- Eight keys of a toy's hand-held remote, between its circuit board and its top shell.
- Datum: the middle key's axis at the board's upper face, z up.
- Switches: one on the axis and seven evenly spaced on a 12.5 mm radius. Their tops are at z = 1.5, and each needs about 0.25 mm of travel.
- Top shell: flat ceiling at z = 3.2, outer face at z = 4.85. Holes are 12.1 mm across in the middle and 7.9 mm for the others.
- The board is clear of other parts within 19 mm of the axis.
- Keys must not press by themselves when the shell is screwed down, must spring back, and must be easy for small fingers to find.
- Sticky hands and splashes are normal.
- Needed: 100,000 a year.

Separate keys would mean eight caps and eight springs to place. One silicone moulding gives caps, springs and a splash barrier, and drops in as one piece.

- A sheet 0.9 mm thick lies against the ceiling and bends when a key is pressed.
- A rim 37 mm across and 1.2 thick stands on the board and fills the 3.2 mm up to the ceiling. The shell traps it there without fasteners, and the rim, not the switches, takes the clamping.
- Under each key a 3 mm stub ends at z = 1.8, 0.3 mm above its switch. This gap absorbs tolerances, and a press takes 0.55 mm in all.
- The caps are 11.6 and 7.4 mm across, which leaves 0.25 mm all round in their holes. They stand 3.15 mm above the shell with rounded tops, so fingers find them; the larger middle one can be told by feel.

The model, in FreeCAD:

```python
"""Key mat. The origin is on the middle key's axis, 20.4 mm below the board's upper face; z is up."""

import FreeCAD as App
import Part
from FreeCAD import Vector
from math import cos, radians, sin


def toward(centre, distance, angle):
    return centre[0] + distance * cos(radians(angle)), centre[1] + distance * sin(radians(angle))


CEILING_Z = 23.6
KEY_GAP = 0.3
KEY_RING, KEYS, KEY_D, MUSIC_KEY_D, KEY_TOP, MAT_D, MAT_T = 12.5, 7, 7.4, 11.6, 28.4, 37, 0.9
REMOTE_BOARD_Z = 19.2
REMOTE_BOARD_T = 1.2
KEY_SWITCH_H = 1.5
KEY_PLACES = [(0, 0)] + [toward((0, 0), KEY_RING, 360 * k / KEYS) for k in range(KEYS)]


def rod(a, b, d, end_d=None):
    a, b = Vector(*a), Vector(*b)
    axis, length = b - a, (b - a).Length
    if end_d in (None, d):
        return Part.makeCylinder(d / 2, length, a, axis)
    return Part.makeCone(d / 2, end_d / 2, length, a, axis)


board = REMOTE_BOARD_Z + REMOTE_BOARD_T
mat = rod((0, 0, board), (0, 0, CEILING_Z), MAT_D).cut(
    rod((0, 0, board), (0, 0, CEILING_Z - MAT_T), MAT_D - 2.4))  # sheet on its rim
parts = []
for x, y in KEY_PLACES:
    d = KEY_D if x or y else MUSIC_KEY_D
    key = rod((x, y, CEILING_Z), (x, y, KEY_TOP), d, d - 0.4)
    parts.append(key.makeFillet(1.3, [e for e in key.Edges if e.CenterOfMass.z > KEY_TOP - 0.01]))
    parts.append(rod((x, y, CEILING_Z - MAT_T), (x, y, board + KEY_SWITCH_H + KEY_GAP), 3))  # presses the switch

result = mat.multiFuse(parts).removeSplitter()
Part.show(result)
```
